- Leads 5 W from six transistors on a robot joint's round circuit board into the cast housing beside it.
- Datum: the board's centre and top face; x points to the housing's wall.
- Transistors: under a soft pad of 16 x 20 mm, 2 mm high, centred 31 mm out at 45°.
- Two M3 threaded spacers, 2 mm high, at (31.8, 12.0) and (12.0, 31.8).
- Wall: inner face at x = 76.3, rough cast, up to 1.5 mm out of place. A soft pad, 24 x 20 x 3 mm, goes against it and should be slightly squeezed.
- A 6 mm harness rises at (48, 0) and bends inward over the board to a plug that reaches y = 6.4.
- A 5.5 mm hexagon post stands at (0, 36).
- 120 a year.

Pure aluminium conducts better than the structural alloys and folds easily, so the bracket is 3 mm 1050 sheet, laser-cut and bent once. The heat travels about 32 mm along the flat, which is 29 wide there; then 22 mm slantwise past the harness's cut-out, where the flat narrows to 15 and is some 22 wide on average; and 18 mm round the bend and up the leg, 26 wide, to the middle of the wall pad: (32 / 29 + 22 / 22 + 18 / 26) / (0.23 x 3) = about 4 K/W, or 20 K at 5 W. Half the thickness would double that.

The flat lies on both spacers and covers the transistors' pad. Its edge runs at y = 7.5, 1.1 mm clear of the plug, and steps back to x = 54 round the rising harness.

The leg is 26 mm wide and 27 high, to back the whole wall pad. Its face stands at x = 73.6, which squeezes the 3 mm pad to 2.7. Since the wall is rough cast, the screws pass through slots that let the bracket move 1.5 mm either way: it is pushed against the wall first and then screwed down.

The model, in build123d:

```python
"""Elbow heat bracket. z = 0 is the underside of its flat, 2 mm above the board's top face."""

import math
from types import SimpleNamespace as Sizes
from build123d import *

UP = (0, 0, 1)
RIGHT = (1, 0, 0)
BACK = (0, 1, 0)
CLEAR = {2.5: 2.9, 3: 3.4, 4: 4.5, 5: 5.5, 6: 6.6, 8: 9, 10: 11}
WAVE_GAP = 1
SHIM = 0.15
UPPER_ARM = Sizes(d=102, wall=8, length=420, head_pcd=66, head_bore=52, m=5, screw=16, plug=25, tie_r=36)  # wall, end rings and tie screws


def drive(**sizes):
    """The sizes of one joint cartridge, with its stations along z, inward from the housing's front face."""
    s = Sizes(**sizes)
    s.z_disc = s.wall + s.bearing[2]
    s.z_cup = s.z_disc + s.disc + 2 * SHIM
    s.z_hub = s.z_cup + s.boss_t - 1
    s.z_tube = s.z_hub - s.tube_seat
    s.z_spline = s.z_cup + s.cup
    s.z_plate = s.z_spline + s.spline_w
    s.z_washer = s.z_plate + s.pilot_h + 1
    s.z_front_ball = s.z_washer + WAVE_GAP
    s.z_motor = s.z_plate + s.plate
    s.z_coils = s.z_motor + 2
    s.z_stack = s.z_coils + (s.coils - s.stack) / 2
    s.z_rear_ball = s.z_coils + s.coils + 1
    s.z_brake = s.z_rear_ball + s.ball[2] + 1
    s.z_board = s.z_brake + s.brake_foot + s.standoff
    s.z_output_ring = s.z_board - READER[2] - READ_GAP - RING_T
    s.z_motor_ring = s.z_output_ring - READ_GAP - RING_T
    s.z_post = s.z_board + BOARD_T + s.post
    return s


BOARD_T = 1.6
RING_T = 3.5
READER = (3.6, 7, 2)
READ_GAP = 0.5
REAR = dict(ball=(25, 37, 7), ball_name="6805", circlip=True, washer=(32.6, 36.6, 0.4), waves=4, preload=60, seat=22, tight=0.04, flats=22.5, ring_bore=22, shaft_bore=18, tube=(16, 14), tube_stock=17, tube_seat=25, tube_seal=(24, 4), brake=(71, 16), brake_foot=3, post_r=36, post_m=3, standoff=24,
            post=8, board_d=82, ring_d=(44, 30), plate=6, pilot_h=2, rear="Arm", pins=(0, 90, 180), lead=5, lead_r=32, cable=6, plug=(10.5, 5.5, 10.5), plug_r=24.5, plug_pin=2.2, plug_a=25,
            motor_plug=(14, 19, 6.5), motor_plug_a=30, peak_a=40, phase_pitch=6, motor_at=45, out_at=-115)
MEDIUM = drive(name="Medium", bearing=(50, 80, 13), wall=7, nose=94, nose_pcd=87, nose_m=3, nose_n=12, nose_screw=14, nose_pin=3, hub=62, hub_out=6, seal=(72, 5), seam=7, disc=8,
               gear=32, cup=23.8, spline=110, spline_w=14, pilot=90, spline_pcd=100, spline_m=5, spline_n=12, spline_screw=35, case_flange=11, pitch_d=81.3,
               boss=52, boss_bore=26, boss_t=7, boss_pcd=40, boss_m=5, boss_screw=25, link_pcd=40, link_m=5, link_floor=8, link_screw=16, spot=14, dowel=4, dowel_r=27,
               stator=70, stack=21, coils=29, gap_d=51, rotor_bore=40, barrel=82, motor_flange=5, motor_nm=1.46, rpm=4000, rated=150, peak=364, brake_name="Elbow", brake_nm=1.6,
               grams=dict(spline=445, cup=178, wave=250, stator=298, rotor=128, bearing=270), **REAR)
SMALL = drive(name="Small", bearing=(40, 65, 10), wall=5, nose=76, nose_pcd=70.5, nose_m=2.5, nose_n=8, nose_screw=10, nose_pin=3, hub=50, hub_out=5.5, seal=(58, 4), seam=7, disc=4,
              gear=20, cup=21.3, spline=70, spline_w=7.5, pilot=55, spline_pcd=62, spline_m=3, spline_n=12, spline_screw=20, case_flange=0, pitch_d=50.8,
              boss=32, boss_bore=16, boss_t=4, boss_pcd=24, boss_m=3, boss_screw=12, link_pcd=32, link_m=4, link_floor=7, link_screw=14, spot=10, dowel=3, dowel_r=21.5,
              stator=50, stack=18, coils=25, gap_d=35, rotor_bore=26, barrel=55, motor_flange=3, motor_nm=0.54, rpm=4800, rated=52, peak=92, brake_name="Wrist", brake_nm=0.5,
              grams=dict(spline=130, cup=56, wave=78, stator=136, rotor=54, bearing=160),
              ball=(15, 24, 5), ball_name="6802", circlip=False, washer=(20.2, 23.6, 0.3), waves=3, preload=28, seat=14, tight=0.025, flats=13.7, ring_bore=13.5, shaft_bore=12, tube=(11, 9.5), tube_stock=11.5, tube_seat=18, tube_seal=(17, 4), brake=(47, 10.5), brake_foot=2, post_r=23.5, post_m=2.5, standoff=19,
              post=7, board_d=56, ring_d=(34, 22), plate=4, pilot_h=1.5, rear="Wrist", pins=(0,), lead=3, lead_r=22.5, cable=4.5, plug=(7.5, 4, 7.5), plug_r=15.5, plug_pin=1.6, plug_a=15,
              motor_plug=(9, 13.5, 5.2), motor_plug_a=15, peak_a=14, phase_pitch=4.3, motor_at=135, out_at=180)
ELBOW = Sizes(name="Elbow", drive=MEDIUM, on=UPPER_ARM, neck_z=107, neck_d=102, reach=84, neck_x=84, full=2.5, dome=24, lid=(66, 20), blend=14,
              rows=[(0, 49, 49, 49, 0), (7, 54, 54, 54, 0), (20, 58, 60, 58, 0), (42, 62.9, 68, 63.4, 0), (80, 62.3, 77, 62.8, 0.05), (130, 61.5, 80, 62, 0.14), (163, 60.9, 80, 61.4, 0.2)])
SINK_T = 3
SINK_SCREWS = (31, 28)
SINK_SLIDE = 1.5
SINK_X = 5.5
SINK_Y = (7.5, 36.5)
SINK_LEG = (26, 27)
WALL_GAP = 2.7
SINK_WALLS = {"Shoulder": 98.2, "Upper arm": 84.4, "Elbow": 76.3}  # from the axis to the inside of the belly


def polar(r, angle, z=0):
    return (r * math.cos(math.radians(angle)), r * math.sin(math.radians(angle)), z)


def both(size):
    return (-size / 2, size / 2)


def on_bridge(out, across, z=0):
    """A place on an arm drive board, measured along its bridge's columns and across them."""
    return tuple((Rot(0, 0, MEDIUM.motor_at) * Pos(out, across, z)).position)


def spacer_places(s, z=0):
    return [] if s is SMALL else [on_bridge(SINK_SCREWS[0], across, z) for across in both(SINK_SCREWS[1])]


def harness_side(s):
    """How far from the axis the harness rises to a board."""
    return max(s.plug_r + s.plug[0] / 2 + 3.1 * s.cable, s.barrel / 2 + s.cable / 2 + 1.5)


def sink_face(h):
    return SINK_WALLS[h.name] - WALL_GAP


def sink_outline(h):
    """Corners (x, y, radius) of the bracket's flat, clockwise from its bend: it passes the harness and covers the bridge."""
    bend, leg, (near, far) = sink_face(h) - 2 * SINK_T, SINK_LEG[0] / 2, SINK_Y
    turn, inner = harness_side(h.drive) + h.drive.cable / 2 + 2 * SINK_SLIDE, 23.5
    return [(bend, -leg, 0), (turn, -leg, 2), (turn, near, 3), (inner, near, 2), (SINK_X, inner + near - SINK_X, 2), (SINK_X, far, 2), (bend - 12, far, 2), (bend, leg, 0)]


def flange(corner, outward, along, width, rise, t, up=UP, angle=90):
    """A bend and its flat, from the edge of a sheet that ends at corner (on its outer face). The flat is rise - 2 t long."""
    centre, radial, on = Vector(0, 2 * t), Vector(polar(1, angle - 90)), Vector(polar(rise - 2 * t, angle))
    with BuildPart(mode=Mode.PRIVATE) as bent:
        with BuildSketch(Plane(corner, x_dir=outward, z_dir=Vector(outward).cross(Vector(up)))):
            with BuildLine():
                for r in (t, 2 * t):
                    CenterArc(centre, r, -90, angle)
                Polyline(centre + 2 * t * radial, centre + 2 * t * radial + on, centre + t * radial + on, centre + t * radial)
                Line((0, t), (0, 0))
            make_face()
        extrude(amount=width, dir=along)
    return bent.part


h = ELBOW

corners = sink_outline(h)
with BuildPart() as bracket:
    with BuildSketch() as flat:
        Polygon(*[corner[:2] for corner in corners[::-1]], align=None)
        for x, y, r in filter(lambda corner: corner[2], corners):
            fillet(flat.vertices().sort_by_distance((x, y, 0))[0], r)
        with Locations(*spacer_places(h.drive)):
            SlotCenterToCenter(2 * SINK_SLIDE, CLEAR[3], mode=Mode.SUBTRACT)
    extrude(amount=SINK_T)
    add(flange((*corners[0][:2], 0), RIGHT, BACK, *SINK_LEG, SINK_T))

result = bracket.part
```
